Design the piece that lets a handle rock sideways, by 2.7 degrees each way, on a fixed 12 mm shoulder screw. The screw's axis is the datum. Two plain bushes, 14 mm outside and 15 mm long, run on it, and 31 mm of its length is free for them and this piece. The handle's square crossbar, 20 by 20 mm, lies across, with its centre 26.4 mm above the axis and 11.4 mm behind the front end of that free length. The crossbar's underside faces down and forward, tilted 32 degrees to the axis, lower at the rear. Two M6 screws come up from below, 17 mm to each side, square to that underside. The hand tips the handle fore and aft with up to 37 N m. Outdoor use, 100 a year.

The tipping load decides the length. With a bush at each end of the 31 mm, their centres are 16 mm apart, so 37 N m gives 2.3 kN on each. Over 12 by 15 mm that is 13 MPa, which a PTFE-lined bronze bush takes at such small angles.

I mill the block from 6061-T6. Its outline is a side view that gives the end faces and the seat at 32 degrees in one cut. The 14 mm bore is then reamed square to the end faces, in one pass for both bushes.

The body is 22 mm wide, which leaves 4 mm beside and below the bore and 3.2 mm above it at the rear. Under the crossbar a flange 46 mm wide and 6 mm thick spreads out to take the two M6 screws, clear of the bore. The seat is at least as deep as the crossbar, 20 mm, so the tipping load is carried edge to edge. Anodised, with the bore masked.

The part in CadQuery (millimetres):

```python
"""Pivot block. The screw's axis is y, with the front toward -y; the origin lies 17 mm behind the front end of the free length."""

import cadquery as cq

BAR_Y = -81
BAR_Z = 173
LEAN = 44
BAR = 20
BOSS_BOLT_X = 17
STEER_Z = 146
STEER_SLOPE = 12
BUSH = (14, 15)
BLOCK_FROM, BLOCK_L, BLOCK_W, BLOCK_FLANGE = -17, 31, 22, (46, 6)  # front end and length along the screw, width of the body, width and thickness of the flange
CLEAR = {3: 3.4, 4: 4.5, 5: 5.5, 6: 6.6, 8: 9}
HANDLE = cq.Location((0, BAR_Y, BAR_Z), (1, 0, 0), -LEAN)
STEER = cq.Location((0, BAR_Y, STEER_Z), (1, 0, 0), -STEER_SLOPE)


def under_bar(y, t):
    """A point of the handle's frame, in the steering pivot's."""
    p = (STEER.inverse * HANDLE * cq.Location((0, y, t))).toTuple()[0]
    return p[1], p[2]


def block_body():
    r, rear = BLOCK_W / 2, BLOCK_FROM + BLOCK_L
    corner = under_bar(BAR / 2 + 4.5, -BAR / 2)
    points = [under_bar(-BAR / 2, -BAR / 2), (*corner, 6.1), (rear, corner[1], 1), (rear, -r, 1), (BLOCK_FROM, -r, 1), (BLOCK_FROM, r, 6.1), under_bar(-BAR / 2, -BAR / 2 - BLOCK_FLANGE[1])]
    body = cq.Workplane("YZ").polyline([p[:2] for p in points]).close().extrude(BLOCK_W / 2, both=True)
    for p in points:
        if len(p) > 2:
            body = body.edges(cq.selectors.NearestToPointSelector((0, p[0], p[1]))).fillet(p[2])
    return body


def block_flange():
    underside = STEER.inverse * HANDLE * cq.Location((0, 0, -BAR / 2 - BLOCK_FLANGE[1]))
    return (
        cq.Workplane(cq.Plane(underside))
        .rect(BLOCK_FLANGE[0], BAR)
        .pushPoints([(s * BOSS_BOLT_X, 0) for s in (-1, 1)])
        .circle(CLEAR[6] / 2)
        .extrude(BLOCK_FLANGE[1])
    )


bore = cq.Workplane("XZ").circle(BUSH[0] / 2).extrude(3 * BLOCK_L / 2, both=True)

result = block_body().union(block_flange()).cut(bore)
```
